The rotor of a small outrunner motor turns on this part at 33,000 rpm. With the top face of the upper bearing as datum, two ball bearings of 2 mm bore and 2.5 mm width lie below it, the lower one ending at -10.9 mm. The rotor above has a 3.0 mm hole from +0.5 mm to a floor at +4.1 mm. The motor's mounting face is at -12.5 mm, and nothing may stand out beyond it. Thrust lifts the rotor with 2.8 N, landings push it down, and crashes strike it sideways; the drive torque does not pass through here. End play should be 0.1 mm, and the rotor must come out for new bearings. Yearly need: 20,000.

A part this thin that is struck sideways should be hard, so it is stainless steel 420, turned from drawn wire, hardened and then ground.

- **Journal:** 1.99 mm, so it slides through both inner rings and the rotor can be withdrawn.
- **Head:** 3.02 mm, pressed 0.02 mm tight into the rotor as far as the floor. A 0.6 mm lead-in starts it straight. The shoulder under the head stands on the upper inner ring and takes landing loads.
- **Relief:** 1.9 mm across and 0.4 mm wide under the shoulder, so the grinding wheel can finish both faces and the ring seats square.
- **Groove:** 1.5 mm across and 0.45 mm wide, 0.8 mm from the lower end, for a standard E-clip. The clip takes the thrust, and a chosen shim above it sets the 0.1 mm of play.

The whole is 16.5 mm long and ends 0.1 mm inside the mounting face.

The part in CadQuery (millimetres):

```python
"""Shaft, head up. z = 0 is its lower end; the brief's datum, the top face of the upper bearing, lies at z = 12.4."""

import cadquery as cq

RECESS_DEEP = 1.6
BEARING_BORE = 2
JOURNAL_PLAY = 0.01
STATOR_Z = 5.5
SHEET_T, SHEETS = 0.35, 20
STATOR_H = SHEET_T * SHEETS
TUBE_TOP = STATOR_Z + STATOR_H
BELL_Z = 5
SHAFT_FLOOR_H = 11.6
HEAD_D, HEAD_PRESS, HEAD_LEAD = 3, 0.02, 0.6  # the shaft's head is pressed home to that floor, and its shoulder stands on the upper inner ring
SHAFT_Z, SHAFT_CHAMFER, RELIEF_D, RELIEF_W = 0.1, 0.2, 1.9, 0.4
SHAFT_L, JOURNAL_L = BELL_Z + SHAFT_FLOOR_H - SHAFT_Z, TUBE_TOP - SHAFT_Z
CLIP_GROOVE_D = 1.5
CLIP_T = 0.4
GROOVE_W = 0.45
SHIM_T = 0.2
END_PLAY = 0.1
GROOVE_Z = RECESS_DEEP - END_PLAY - SHIM_T - CLIP_T


def shaft_profile():
    r, head, groove = (BEARING_BORE - JOURNAL_PLAY) / 2, (HEAD_D + HEAD_PRESS) / 2, GROOVE_Z - SHAFT_Z
    return [
        (0, 0), (r - SHAFT_CHAMFER, 0), (r, SHAFT_CHAMFER), (r, groove), (CLIP_GROOVE_D / 2, groove), (CLIP_GROOVE_D / 2, groove + GROOVE_W), (r, groove + GROOVE_W),
        (r, JOURNAL_L - RELIEF_W), (RELIEF_D / 2, JOURNAL_L - RELIEF_W), (RELIEF_D / 2, JOURNAL_L), (head, JOURNAL_L),
        (head, SHAFT_L - HEAD_LEAD), (head - SHAFT_CHAMFER, SHAFT_L), (0, SHAFT_L),
    ]


profile = shaft_profile()

result = cq.Workplane("XZ").polyline(profile).close().revolve(360, (0, 0), (0, 1))
```
